Damp fertiliser bridges over the spreader's outlets. A stirrer on the spreader's spindle has to break it up. The three ports lie 53 mm below the stirrer's seat, between 28 and 58 mm from the axis.

The spindle is 8 mm thick. At its upper end a flat, 3 mm from the axis, runs down 1.4 mm to a shoulder; take that shoulder as datum. The end has an M3 thread. The container's neck round it is 131 mm wide inside, and the space above is free.

The spindle turns at up to 1,300 rpm. If a stone jams the stirrer, the drive pushes with 2 N m before it stalls. Urea, salt and water are always present, and grains grind past it. We build 20,000 a year.

A bent strip does this job with one blank and two bends. It is 304 stainless, 16 mm wide and 1.5 mm thick, with both ends turned up at a radius of 34 mm. They stand 26 mm tall and sweep over the ports' inner edge, with 31 mm left to the neck.

The hole has two opposite flats, 6.1 mm apart, so the strip can't slip. At 1.5 mm the sheet stands 0.1 mm proud of the spindle's end, so an M3 screw and a wide washer press on it.

With one flat they wouldn't clamp it squarely. The shoulder lies only under the flat, 1 mm deep and 5.3 mm long; the strip's other side would have nothing under it and tip down as the screw is tightened. Two flats give it a shoulder on both sides. This asks a change of the spindle's designer: a second flat opposite the first, also 3 mm from the axis and 1.4 mm long. The strip doesn't go onto a spindle with only one.

If one end takes the whole 2 N m, it meets 59 N. At half its height that twists the strip with 0.77 N m: 3 × 770 / (16 × 1.5²) = 64 MPa, about half of what yields it. A jam right at the tip would double this and may bend it, but it is a cheap part to change.

The inside bend radius is 2 mm. Tumbling takes off burrs, and passivating helps against salt.

The model, in build123d:

```python
"""Stirrer. A strip with both ends turned up."""

import math
from build123d import *

ADD = Mode.ADD
CUT = Mode.SUBTRACT
STIRRER_R, STIRRER_H, STIRRER_W, STIRRER_BEND_R = 34, 26, 16, 2
SPINDLE_FLAT = 3
STIRRER_T = 1.5


def outline(points, r=0):
    """A sketch through these corners, rounded by r or by a corner's third number."""
    corners = [p[:2] for p in points]
    clockwise = sum(a[0] * b[1] - a[1] * b[0] for a, b in zip(corners, corners[1:] + corners[:1])) < 0
    with BuildSketch() as sketch:
        Polygon(*(corners[::-1] if clockwise else corners), align=None)
        for p in points:
            if radius := (p[2] if len(p) > 2 else r):
                fillet(sketch.vertices().sort_by_distance((*p[:2], 0))[0], radius)
    return sketch.face()


def pad(shape, start, end, draft=0, r=0, on=Plane.XY, mode=ADD):
    """Extrudes an outline between two heights over a plane; draft narrows it toward the end."""
    face = on.offset(start) * (shape if isinstance(shape, Face) else outline(shape, r))
    way = on.z_dir * math.copysign(1, end - start)
    return extrude(face if face.normal_at().dot(way) > 0 else -face, abs(end - start), taper=draft, mode=mode)


SIDE = Plane.XZ  # sketches in x and z; heights run toward -y


def flatted(d, flat):
    """A shaft's section with two opposite flats, each so far from its axis."""
    with BuildSketch() as sketch:
        Circle(d / 2)
        with Locations((flat + d / 2, 0), (-flat - d / 2, 0)):
            Rectangle(d, d, mode=CUT)
    return sketch.face()


def both_ways(half):
    return half + [(-p[0], *p[1:]) for p in half[::-1]]


t, r = STIRRER_T, STIRRER_BEND_R
with BuildPart() as stirrer:
    half = [(STIRRER_R, 0, r + t), (STIRRER_R, STIRRER_H), (STIRRER_R - t, STIRRER_H), (STIRRER_R - t, t, r)]
    pad(both_ways(half), -STIRRER_W / 2, STIRRER_W / 2, on=SIDE)
    pad(flatted(8.1, SPINDLE_FLAT + 0.05), 0, t, mode=CUT)  # the spindle needs a second flat and shoulder to match

result = stirrer.part
```
